Flooded with coolant outside and partly under gear oil inside, this part closes the service window over a worm coupling, in the front of a cast cradle that swings 110° each way; it comes off whenever the gears' play is reset, and 30 are needed a year. From the window's middle, the wall has an opening of 162 x 62 mm with corners of 6, a rebate round it of 167 x 67, 1.5 deep, for an O-ring of 2 mm cord, and M4 threads at (±84, ±34.5). Other fittings leave 186 x 85 mm on the wall, the nearest gear part stands 18 mm behind its face, and the oil bath is vented, so no pressure builds up.

Only four corner screws, 168 mm apart, have to keep an O-ring squeezed along the window's long sides. A flat 2.5 mm plate would be free to bow between them, so the cover is milled from S235 with a spigot 7.5 mm deep behind its 180 x 80 flange. Across the window it is thus 10 mm thick, and (10 / 2.5)³ = 64 times as stiff as the flange alone.

The spigot, 161.6 x 61.6, drops into the opening with 0.2 mm of play all round. It also forms the inner wall of the O-ring's groove: with the rebate it leaves a space 2.7 wide and 1.5 deep, which squeezes the 2 mm cord by 0.5. The ring can be carried in on the spigot.

The screws lie outside the O-ring, so their holes open no way for oil. Behind the spigot, 10.5 mm remains to the nearest gear part. Powder coating protects the steel from coolant.

The part in CadQuery (millimetres):

```python
"""Middle cover."""

import cadquery as cq

CLEARANCE = 4.5  # M4

SPINDLE_PITCH = 300
CARTRIDGE_SEAT = 69

WINDOW_R = 6
COVER_CORNER_R = 4
FRONT_COVER_T = 2.5
COVER_SPIGOT, COVER_PLAY = 7.5, 0.2  # a spigot stiffens each front cover, and carries its O-ring into a rebate of the window

size = (180, 80)
opening = (SPINDLE_PITCH - 2 * CARTRIDGE_SEAT, 62)

plate = (
    cq.Workplane("XY")
    .rect(*size)
    .extrude(FRONT_COVER_T)
    .edges("|Z")
    .fillet(COVER_CORNER_R)
)

screws = (
    cq.Workplane("XY")
    .rarray(2 * 84, 2 * 34.5, 2, 2)
    .circle(CLEARANCE / 2)
    .extrude(FRONT_COVER_T)
)

spigot = (
    cq.Workplane("XY")
    .rect(opening[0] - 2 * COVER_PLAY, opening[1] - 2 * COVER_PLAY)
    .extrude(-COVER_SPIGOT)
    .edges("|Z")
    .fillet(WINDOW_R - COVER_PLAY)
)

result = plate.cut(screws).union(spigot)
```
